The inclined section of a small conveyor rests on a prop with a pivot pin at each side. This plate joins a pin to the conveyor and turns with it as the incline is set between 35 and 55 degrees. Sideways positions are from the stand's middle.

- The pin's 12 mm spigot passes through the plate, and its 22 mm collar seats on the plate's inner face, at 149 mm.
- The conveyor's flat underside lies 76 mm from the pin's axis. It has a lengthwise profile slot at 139 mm, 12.25 mm deep.
- Two M8 x 16 screws, with washers 16 mm across and 1.6 thick, go into square nuts in that slot.
- The load is an estimated 410 N per plate, from the pin to the slot. It runs along the prop, which at an incline of 45 degrees stands 15 degrees from the conveyor's length.
- Nothing may stand out past the conveyor's side, at 156 mm.
- The same part must fit left and right.
- Indoors, with some oil; 600 a year.

The plate has to turn a corner, from an upright face at the pin to a flat one under the conveyor. One bend does that in 3 mm S235 sheet, laser cut and powder coated. It is symmetrical, so it fits either side.

The screws help to fix the thickness. Through 3 mm they reach 16 − 1.6 − 3 = 11.4 mm into the slot; through 2 mm they would reach 12.4 and hit its floor at 12.25.

The flange reaches 21 mm from the outer face, just covering the washers. Their other edge is 5 mm from that face, while the bend's inside curve runs out to 6 mm. The bend therefore stops 20 mm short of each end, and the washers sit flat beside it, with the screws 101 mm apart.

That leaves 82 mm of bend to carry the load. Most of it, 410 × cos 15° = 396 N, runs along the slot, 76 mm from the pin, and tips the plate: 396 × 76 / 101 = 298 N, pressing at one screw and pulling at the other. The 410 × sin 15° = 106 N square to the flange adds 53 N to the pressing side. Half the bend takes these 351 N: 351 × 11.5 / (41 × 3² / 6) = 66 MPa on average. The stress peaks at the end beside the screw, but even three times as much, 198 MPa, stays below the sheet's yield of 235 MPa.

Below the bend the sides taper into a round end, 24 mm below the pin's axis. The spigot's 12.2 mm hole locates the pin for welding.

The part in build123d (millimetres):

```python
"""Head plate. Z runs inwards from its outer face, which is 152 mm from the stand's middle."""

from math import asin, degrees
from build123d import *

CLOSE = 8.4
EDGE_R = 2
PLATE_T = 3
PLATE_L = 122
PLATE_RISE = 76
PLATE_FLANGE = 21
PLATE_R, PLATE_BELOW = 52, 24  # the round end, and how far it reaches below the pivot
RELIEF_L = 20
PLATE_HOLES = [(s * 50.5, PLATE_RISE, 13) for s in (1, -1)]
SPIGOT_HOLE = 12.2


def plate_cheek():
    """Outline of the head plate below its bend; the pivot is the origin."""
    with BuildSketch() as cheek:
        with BuildLine():
            corner, centre = Vector(PLATE_L / 2, PLATE_RISE - 2 * PLATE_T), Vector(0, PLATE_R - PLATE_BELOW)
            reach = corner - centre
            touch = centre + reach.normalized().rotate(Axis.Z, degrees(asin(PLATE_R / reach.length)) - 90) * PLATE_R
            Polyline(touch, corner, (-corner.X, corner.Y), (-touch.X, touch.Y))
            ThreePointArc((-touch.X, touch.Y), (0, -PLATE_BELOW), touch)
        make_face()
        fillet(cheek.vertices().group_by(Axis.Y)[-1], EDGE_R)
        Circle(SPIGOT_HOLE / 2, mode=Mode.SUBTRACT)
    return cheek.sketch


bend_y = PLATE_RISE - 2 * PLATE_T
with BuildPart() as plate:
    extrude(plate_cheek(), amount=PLATE_T)
    with BuildSketch(Plane.YZ):  # the bend is relieved at both ends, beside the screws
        with Locations((bend_y, 2 * PLATE_T)):
            Circle(2 * PLATE_T)
            Circle(PLATE_T, mode=Mode.SUBTRACT)
            Rectangle(2 * PLATE_T, 2 * PLATE_T, align=(Align.MIN, Align.MAX), mode=Mode.INTERSECT)
    extrude(amount=PLATE_L / 2 - RELIEF_L, both=True)
    with BuildSketch(Plane.XZ.offset(-PLATE_RISE)):
        with Locations((0, 2 * PLATE_T)):
            RectangleRounded(PLATE_L, PLATE_FLANGE - 2 * PLATE_T, EDGE_R, align=(Align.CENTER, Align.MIN))
        with Locations([(x, z) for x, _, z in PLATE_HOLES]):
            Circle(CLOSE / 2, mode=Mode.SUBTRACT)
    extrude(amount=PLATE_T)

result = plate.part
```
